The rear wing of a toy racing car: level, purely for looks, and sure to be used as a handle.

It sits on two struts. Each ends in an upright tab, 3 mm thick across the car, 7 mm long fore and aft and 3 mm high, with a shoulder below. The struts are plywood, which runs from 2.8 to 3.2 mm: the sheets are gauged and sorted, each gauge has its own cutting programs, and a kit comes from one sheet. Sizes here are for 3 mm. The tabs are 40 mm apart, and the point midway between them is the datum. The tyres' outer faces are 50 mm to each side; stay inside them. Behind the datum there is room for 20 mm.

The car weighs 100 g, and a child may lift it by one tip of the wing, so reckon with 1 N there. It is pressed on by hand, without glue, as one of the last steps. We make 20,000 cars a year.

A level wing on two upright tabs can be a flat plate, so I cut it by laser from 3 mm plywood. The tabs then end flush with its top. Two slots of 2.92 x 6.92 mm, 40 mm apart, grip them by 0.08 mm. Friction is all that holds the wing, so that grip should be tried by lifting the car.

It is 85 mm wide, which keeps its tips about 8 mm inside the tyres. The front edge sweeps back by 4 mm and has corners of 7 mm radius. The rear edge steps back at the tips, to 11 mm behind the datum.

The weak line runs fore and aft through a slot, where about 11 mm of wood is left. Lifting 1 N by a tip, 22.5 mm out, bends it to 22.5/16.8 = 1.3 MPa.

The part in build123d (millimetres):

```python
"""Spoiler."""

from build123d import *

PLY = 3  # as gauged, 2.8 to 3.2: the slots' width follows it, their length stays as it is
FIT = 0.08  # slots are this much tighter than what they grip
SLOT = PLY - FIT
STRUT_X = 20
SPOILER_TAB = 7
SPOILER = [(0, -11.5), (42.5, -7.5, 7), (42.5, 11), (36, 8.5), (0, 8.5)]


def outline(corners):
    """A flat shape through corners (x, y), rounded where they are (x, y, radius)."""
    with BuildSketch() as shape:
        Polygon(*(corner[:2] for corner in corners), align=None)
        for x, y, *radius in corners:
            if radius:
                fillet(shape.vertices().sort_by_distance((x, y, 0))[0], radius[0])
    return shape.sketch


def both_sides(half):
    """The corners of a half outline, followed by their mirror images across x = 0."""
    return [*half, *((-x, *rest) for x, *rest in reversed(half) if x)]


with BuildPart() as spoiler:
    with BuildSketch():
        add(outline(both_sides(SPOILER)))
        with GridLocations(2 * STRUT_X, 0, 2, 1):
            Rectangle(SLOT, SPOILER_TAB - FIT, mode=Mode.SUBTRACT)
    extrude(amount=PLY)

result = spoiler.part
```
